A power arm is held out sideways by a sprung bolt that drops into one of five 8 mm holes in a 4 mm steel sector, 45 mm from the joint's axis. With the sector's face as datum, the housing's 14 mm bore begins 1 mm off and ends in a floor at 32 mm, followed by an 8.1 mm hole through 5 mm of wall; a spring with an 11.5 mm inside diameter sits against that floor and is 18 mm long when the bolt is in. The wearer's left hand pulls an M5 knob about 80 mm from the sector, and the bolt must carry 1.8 kN across it; two are made a year.

The load crosses the nose in shear: 1,800 N over a 7.9 mm section is 37 MPa. That is little for 42CrMo4 tempered to 30 HRC, which I choose because the nose also slides and knocks in a steel hole.

The bolt is turned in one piece with four diameters. The nose is 5 mm long and passes right through the sector; 0.1 mm of play in the hole lets the arm rock by 0.13°, and the guide's play adds as much again. Behind it a 13.9 mm guide, 14 mm long, takes the tilt in the housing and stops against the sector's face. Its rear shoulder carries the spring.

Then comes an 11 mm collar inside the spring. It meets the housing's floor after 6 mm of pull, when the nose stands 1 mm clear of the sector. The 8 mm stem runs out to 81 mm, with an M5 thread in its end for the knob. Blackening protects it without building up on the fits.

CAD program (build123d, mm):

```python
"""Lock bolt."""

from typing import NamedTuple
from build123d import *

PIPE_THREAD = 9.73  # G1/8, ISO 228
PITCH = {3: 0.5, 4: 0.7, 5: 0.8, 6: 1, 8: 1.25, 10: 1.5, 12: 1.75, PIPE_THREAD: 0.907}
LEAD_IN = 0.5
DOWN = (0, 0, -1)


class Bore(NamedTuple):
    """A hole from its mouth: drilled, flat-bottomed, tapped, reamed, bored, laser-cut or only sunk; a blind tapped one is drilled on by three pitches."""

    at: tuple
    d: float
    depth: float
    how: str = "drill"
    along: tuple = DOWN
    blind: bool = False
    sink: float = 0

    @property
    def drilled(self):
        return self.depth + (3 * PITCH[self.d] if self.blind and self.how == "tap" else 0)

    @property
    def core(self):
        return round(self.d - PITCH[self.d] + 0.001, 1)


def facing(point, way, x_dir=None):
    """A frame whose z points that way."""
    return Plane(origin=point, x_dir=x_dir, z_dir=way).location


LOCK_D = 8
LOCK_PLAY = 0.1
LOCK_STROKE = 6
LOCK_BORE = 14
LOCK_GUIDE = 14
LOCK_STEM = 55
LOCK_SPRING_FITTED = 18
LOCK_STUD = 16
LOCK_FLOOR = LOCK_GUIDE + LOCK_SPRING_FITTED  # from the sector
LOCK_END = LOCK_FLOOR - LOCK_STROKE + LOCK_STEM


def cut_holes(holes):
    cutters = []
    for hole in holes:
        top = max(hole.d, hole.sink) / 2
        section = [(0, -0.5), (top, -0.5), *[(top, 0), (hole.d / 2, top - hole.d / 2)] * bool(hole.sink), (hole.d / 2, hole.depth)]
        if hole.drilled > hole.depth:
            section += [(hole.core / 2, hole.depth), (hole.core / 2, hole.drilled)]
        cutters.append(facing(hole.at, hole.along) * Solid.revolve(polygon([*section, (0, hole.drilled)], Plane.XZ), 360, Axis.Z))
    if cutters:
        add(cutters, mode=Mode.SUBTRACT)


def polygon(points, plane=Plane.XY):
    face = Face(Wire.make_polygon([plane.from_local_coords(p) for p in points]))
    return face if face.normal_at().dot(plane.z_dir) > 0 else -face


def turned(profile, holes=()):
    """A piece turned about z from its half section (radius, z)."""
    with BuildPart() as piece:
        revolve(polygon(profile, Plane.XZ), Axis.Z)
        cut_holes(holes)
    return piece.part


def stepped(start, *steps, edge=LEAD_IN):
    """The half section of a pin from z = start: steps (diameter, length), with lead-ins at both ends."""
    points, z = [(0, start)], start
    for d, length in steps:
        points += [(d / 2, z), (d / 2, z + length)]
        z += length
    first, last = points[1][0], points[-1][0]
    return [(0, start), (first - edge, start), (first, start + edge), *points[2:-1], (last, z - edge), (last - edge, z), (0, z)]


LOCK_BOLT = (stepped(1 - LOCK_STROKE, (LOCK_D - LOCK_PLAY, LOCK_STROKE - 1), (LOCK_BORE - LOCK_PLAY, LOCK_GUIDE), (11, LOCK_SPRING_FITTED - LOCK_STROKE), (LOCK_D, LOCK_STEM)),
             [Bore((0, 0, LOCK_END), 5, LOCK_STUD / 2 + 2, "tap", blind=True)])

result = turned(*LOCK_BOLT)
```
